Finger and thumb must lock a divider with this part, and free it again with about half a turn. It pinches a slotted steel arc against one leg.

Measure down from the arc's upper face. The arc is 2 mm thick and 12.5 mm wide, with a slot 4.6 mm wide. Below it the leg is 6 mm thick, tapped M4 right through. When locked, at least 4 mm of thread must be engaged, and nothing may stick out of the leg's back.

From 0.4 N m of finger torque we need at least 350 N on the arc. The slot's end also stops the legs from opening by meeting this part, so it should find plain metal there, not only thread crests.

A rivet head, 5.2 mm across and 1.4 mm high, comes within 11.0 mm, centre to centre. Height above the arc: 13 mm at most. Expect damp hands, dust and 8,000 pieces a year.

The M4 thread and the torque settle the clamping force. With friction of 0.15 at thread and collar, 0.4 N m gives about 420 N, enough for the 350 N asked.

The shank is 7.5 mm long. It puts 5.5 mm into the leg and ends 0.5 mm short of the back. Its first 1.5 mm is plain, and this neck meets the slot's end.

A 9.5 mm collar bridges the slot, with 2.45 mm bearing on each side, and stays within the arc's width. It is 2.5 mm high, which lifts the knob so that fingers don't rub on the arc.

The knob is 11.5 mm across and 6 mm high, with 45 straight grooves for grip. Total height is 8.5 mm, and the rivet head stays clear.

All of it is turned, knurled and threaded from one bar of free-cutting 11SMnPb30, then blackened and oiled against damp.

CAD program (CadQuery, mm):

```python
"""Thumb screw."""

import cadquery as cq

KNOB_D, KNOB_H, KNOB_TEETH = 11.5, 6, 45
COLLAR_D, COLLAR_H = 9.5, 2.5
LOCK_D, LOCK_PITCH, LOCK_L = 4, 0.7, 7.5  # M4, ends just inside the leg's back
KNURL_DEPTH, KNURL_EDGE = 0.3, 0.4


def thread_root(d, pitch):
    """The diameter of a screw's tip: just under the thread's core."""
    return d - 1.4 * pitch


def screw_shank(d, pitch, length):
    """A shank below Z = 0, with a chamfered tip."""
    return (
        cq.Workplane("XY")
        .circle(d / 2)
        .extrude(-length)
        .faces("<Z")
        .edges()
        .chamfer((d - thread_root(d, pitch)) / 2)
    )


knob = (
    cq.Workplane("XY", origin=(0, 0, COLLAR_H))
    .circle(KNOB_D / 2)
    .extrude(KNOB_H)
    .edges("%CIRCLE")
    .chamfer(KNURL_EDGE)
)
knurl = (  # straight knurl
    cq.Workplane("XY", origin=(0, 0, COLLAR_H))
    .polarArray(KNOB_D / 2, 0, 360, KNOB_TEETH)
    .polygon(4, 2 * KNURL_DEPTH)
    .extrude(KNOB_H)
)
collar = cq.Workplane("XY").circle(COLLAR_D / 2).extrude(COLLAR_H)

result = knob.cut(knurl).union(collar).union(screw_shank(LOCK_D, LOCK_PITCH, LOCK_L))
```
